- Couples two joints of a robot thumb, so that the middle segment curls as the base bends.
- One end runs on a fixed pin with a ground 1.99 mm shank. The other runs on a ground 2.99 mm pivot in the middle segment.
- Distance between the two axes, which are parallel: 53.4 mm.
- At the fixed pin the link lies in a gap 1.7 mm wide between two metal faces.
- Load: a pull of about 160 N when the thumb tip presses with 15 N and the thumb is nearly straight. The motion is slow and swinging.
- Greased pivots, dry rooms with some dust.
- Needed: 1,000 a year.

The link is pulled, not pushed, so it can be a slim flat strip. I cut it from 1.5 mm stainless 304 sheet, which leaves 0.2 mm of side play in the gap, and ream the two holes.

They are 2.02 mm and 3.02 mm, 0.03 mm over their pins, so that both ends turn freely without adding much slack to the thumb. Each eye is 5.2 mm across. The weakest section is beside the larger hole: (5.2 - 3.02) x 1.5 = 3.3 mm², so 160 N gives 49 MPa, well under the yield of 304. Between the eyes the strip narrows to 3.6 mm, where the stress is 30 MPa. Wide radii of 4 mm join strip and eyes.

The model, in build123d:

```python
"""Base link."""

import math
from functools import cache
from build123d import *

CUT = Mode.SUBTRACT
SHOULDER = 1.99
CLOSE_FIT = 0.03
LINK_EAR_HOLE = 1.2
BASE_BEND = 42
MIDDLE_BEND = -6
BASE_L = 56
CARRIER_PIN = (-5, 7.7)
LINK_PIVOT = (-2.7, -6.5)
LINK_T = 1.5
SLEEVE_EYE = 3.02


def turned(point, angle, about=(0, 0)):
    """The point, given from `about`, turned counter-clockwise."""
    c, s = math.cos(math.radians(angle)), math.sin(math.radians(angle))
    return about[0] + point[0] * c - point[1] * s, about[1] + point[0] * s + point[1] * c


def heading(a, b):
    return math.degrees(math.atan2(b[1] - a[1], b[0] - a[0]))


def joined(corners):
    """A face from corners that are (point,) or (start, middle, end) of an arc."""
    edges = []
    for this, following in zip(corners, corners[1:] + corners[:1]):
        if len(this) == 3:
            edges.append(Edge.make_three_point_arc(*this))
        if math.dist(this[-1], following[0]) > 1e-6:
            edges.append(Edge.make_line(this[-1], following[0]))
    return Face(Wire(edges))


def belt(*circles):
    """The outline of a belt laid counter-clockwise round circles (x, y, r); it runs behind those with a negative r."""
    circles = list(circles)
    ways = [heading(a, b) - math.degrees(math.asin((b[2] - a[2]) / math.dist(a[:2], b[:2]))) for a, b in zip(circles, circles[1:] + circles[:1])]
    corners = []
    for c, come, go in zip(circles, ways[-1:] + ways, ways):
        turn = (go - come) % 360 if c[2] > 0 else -((come - go) % 360)
        corners.append(tuple(turned((0, -c[2]), come + turn * k / 2, c) for k in range(3)) if c[2] else (tuple(c[:2]),))
    return joined(corners)


def disc(d, at=(0, 0)):
    return Face(Wire([Edge.make_circle(d / 2, Plane((at[0], at[1], 0)))]))


KNUCKLE = (BASE_L, 0)  # the thumb's middle joint, on its base segment
BASE_LINK_ENDS = turned(CARRIER_PIN, -BASE_BEND), turned(LINK_PIVOT, MIDDLE_BEND, KNUCKLE)


def link_outline(length, eye, waist, ear=None):
    """A flat link along x with an eye at each end; `ear` is a lug on its +y edge."""
    reach = math.sqrt((eye + 4) ** 2 - (waist + 4) ** 2) + 0.01
    side = [(length - reach, waist + 4, -4)] if not ear else [(*ear, 1.5), (ear[0] - 2.6, waist + 1, -1)]
    return belt((0, 0, eye), (reach, -waist - 4, -4), (length - reach, -waist - 4, -4), (length, 0, eye), *side, (reach, waist + 4, -4))


def link(length, thickness, eye, waist, holes, ear=None):
    with BuildPart() as part:
        with BuildSketch():
            add(link_outline(length, eye, waist, ear))
            add([disc(holes[0]), disc(holes[1], (length, 0)), *([disc(LINK_EAR_HOLE, ear)] if ear else [])], mode=CUT)
        extrude(amount=thickness)
    return part.part


@cache
def make_base_link():
    return link(math.dist(*BASE_LINK_ENDS), LINK_T, 2.6, 1.8, (SHOULDER + CLOSE_FIT, SLEEVE_EYE))


result = make_base_link()
```
